A hundred a year of this small hub are needed. It sits on a gearmotor's shaft in a robot hand and passes torque by friction, so that a hard push slips it at 80 mN m and the gearhead survives.

Heights are from the motor's face. The shaft is 2 mm in diameter with a 0.3 mm flat, and 4 mm long. The driven plate lies from 0.2 to 1.2 mm; it has a 4.8 mm bore with a 90° countersink, 6.4 mm wide, on the motor's side. On the plate stands a disc spring, 3.2 mm inside, which presses with 98 N at a height of 0.36 mm. A collar with a 3.03 mm bore holds it down and must stay put between 1.56 and 2.5 mm. On the collar lies a wave washer, 3.1 mm inside and squeezed to 0.4 mm. From 2.9 mm up, a plastic disc with a 3 mm bore runs on this part. The faces are greased; count on a friction of 0.15.

The part needs a friction face, a press seat and a bearing, all true to one axis within 4 mm. It is turned from 42CrMo4 in one set-up, and its flatted bore is then drilled and broached.

The head is a 45° taper that lies in the plate's countersink and centres it. It bears at a mean radius of 2.72 mm, and the wedge raises that to 2.72/sin 45° = 3.85 mm. With 1.65 mm at the collar, the clutch slips at 0.15 × 98 × 5.5 = 81 mN m. A flat face of the same radius would give only 64. The head is 0.75 mm high and stays below the plate's top.

Above it the seat is 3.06 mm thick, 0.03 mm over the collar's bore, so the collar grips. The boss beyond is 2.97 mm: the collar slides over it freely, and the plastic disc runs on it. Round the shaft's bore it keeps 0.46 mm of wall.

The model, in OpenSCAD:

```openscad
// Clutch cone. Bonded on the motor's flatted shaft. The driven plate is clamped on its conical head, the collar is pressed on its seat, and the disc runs on its boss.

$fn = 96;
eps = 0.01;

RUN = 0.03;
PLAY = 0.2;  // between faces that pass each other
SHAFT_FLAT = 0.3;
SHAFT_FIT = 0.05;
LARGE_SHAFT = 2.0;
LARGE_SHAFT_L = 4.0;
HUB_BOSS = 3.0;
BLADE_LEAD = 0.2;
WASHER_T = 0.4;
HUB_LAND = 2.9;  // a disc bears on the clutch cone's boss only from here up, so that it can lean a little
CONE_COLLAR_BORE = 3.03;
COLLAR_PRESS = 0.03;
COLLAR_LEAD = 0.2;
CONE_SEAT = CONE_COLLAR_BORE + COLLAR_PRESS;
CONE_MOUTH = 6.4;
CONE_D = 6.0;
CONE_T = 0.75;
CONE_FILLET = 0.2;
WASHER_Z = HUB_LAND - WASHER_T;

// A motor shaft along z with its flat toward +x, or the bore for it.
module flatted(d, z0, z1, more = 0) {
    translate([0, 0, z0])
        linear_extrude(z1 - z0)
            difference() {
                circle(d = d + more);
                translate([(d + more) / 2 - SHAFT_FLAT, -d])
                    square([d, 2 * d]);
            }
}

mouth = CONE_MOUTH / 2;
top = PLAY + CONE_T;
boss = (HUB_BOSS - RUN) / 2;

module profile() {
    polygon(concat(
        [
            [0, PLAY],
            [CONE_D / 2, PLAY],
            [CONE_D / 2, PLAY + mouth - CONE_D / 2],
            [mouth - CONE_T, top]
        ],
        // fillet between the head and the collar's seat
        [for (i = [0:24])
            let (a = 270 - 90 * i / 24)
            [CONE_SEAT / 2 + CONE_FILLET * (1 + cos(a)), top + CONE_FILLET * (1 + sin(a))]],
        [
            [CONE_SEAT / 2, WASHER_Z],
            [boss, WASHER_Z + COLLAR_LEAD],
            [boss, LARGE_SHAFT_L - BLADE_LEAD],
            [boss - BLADE_LEAD, LARGE_SHAFT_L],
            [0, LARGE_SHAFT_L]
        ]
    ));
}

difference() {
    rotate_extrude() profile();
    flatted(LARGE_SHAFT, 0, LARGE_SHAFT_L + eps, SHAFT_FIT);
}
```
